- In a wheelchair's leg linkage, two flat links set the angle of the footrest. This part carries one end of a link and holds it clear of its neighbour.
- Datum: the outer face of the 6 mm plate to which it is welded.
- A second plate moves past, and its outer face is 7.5 mm from the datum.
- The link turns on a bush with a 15 mm flange. A shoulder screw holds it, with an 8 mm shoulder and 6 mm of M6 thread.
- Load: about 400 N along the link, 4.5 mm beyond this part's end face.
- The screws on both sides of the linkage share one axis.
- Yearly need: 1,200.

This is a spacer with a thread in it. I saw it from 16 mm round bar of S355: the end face then backs the whole 15 mm flange of the bush, and the bar needs no turning.

The length is 8 mm. It brings the end face just past the moving plate, and the flange adds the rest of the clearance. It also takes all 6 mm of the screw's thread.

The load acts 12.5 mm from the weld, so the moment is only 5 N m. With the M6 hole taken out, the section has a modulus of about 390 mm³ and sees 13 MPa.

The thread goes right through and is cut after welding, in line with the stub on the other side. The plate has no hole of its own behind the stub, so the 5 mm tap drill and the tap run on through it. Stopped at the plate, the lead of a common tap could leave less than the 6 mm of full thread that the screw needs. Tapped beforehand, the two would be only as true as the weld.

The part in FreeCAD (millimetres):

```python
"""Link stub."""

import FreeCAD as App
import Part
from FreeCAD import Vector

SMALL_PIVOT = dict(d=8, shoulder=8, m=6, thread=6, head=13, high=5, seat=10, bush=6.5, flange=15)
STUB_D = 16
LINK_STUB_L = 8
TAPPED = SMALL_PIVOT["m"]
length = LINK_STUB_L
d = STUB_D
bore = TAPPED

stub = Part.makeCylinder(d / 2, length)
result = stub.cut(Part.makeCylinder(bore / 2, length + 2, Vector(0, 0, -1)))

Part.show(result)
```
